- Seat for one end of a bolted corner brace between a portal's leg and its girder. One design should serve both places.
- On the leg it goes on a closed hollow section, on a face 250 wide whose flat is 210. On the girder it goes under a flange 250 wide.
- The brace is a 100 mm square tube at 50° to the floor, with a 12 mm end plate. Its cut end covers 156 x 100 on the leg and 131 x 100 on the girder.
- Packs of 0 to 12 mm, usually 6, go between end plate and seat.
- Bolts: four M16, on 3 mm washers.
- Brace force: 45 kN, push or pull.
- 48 per year.

Nobody can hold a nut inside a closed leg, so the seat itself carries the threads. It is laser-cut S355 plate, drilled and tapped M16, and welded on.

At 20 thick it gives an M16 x 40 bolt 19 mm of thread under the usual 6 mm pack. Other packs take bolts to suit.

The four holes stand 150 apart across the brace, which puts each bolt 25 mm outside the tube's side, with room for its 30 mm washer. Along the brace they are 140 apart. Since they lie beside the tube, one pattern suits both its longer cut on the leg and its shorter one on the girder.

The width of 200 stays on the leg's 210 mm flat and leaves room for a weld. The length is 220. At 45 kN each bolt sees about 9 kN of shear and 7 kN of pull on the leg.

The part in build123d (millimetres):

```python
"""Knee pad."""

from build123d import *

KNEE_PAD = (220, 200, 20)
KNEE_BOLTS = (140, 150)
BOTH = (-1, 1)


def four(a, b, x=0, y=0):
    return [(x + i * a / 2, y + j * b / 2) for i in BOTH for j in BOTH]


def plate(size, *holes):
    """A rectangular plate on z = 0; holes are (diameter, places)."""
    with BuildPart() as part:
        with BuildSketch():
            Rectangle(size[0], size[1])
            for d, places in holes:
                with Locations(*places):
                    Circle(d / 2, mode=Mode.SUBTRACT)
        extrude(amount=size[2])
    return part.part


result = plate(KNEE_PAD, (16, four(*KNEE_BOLTS)))
```
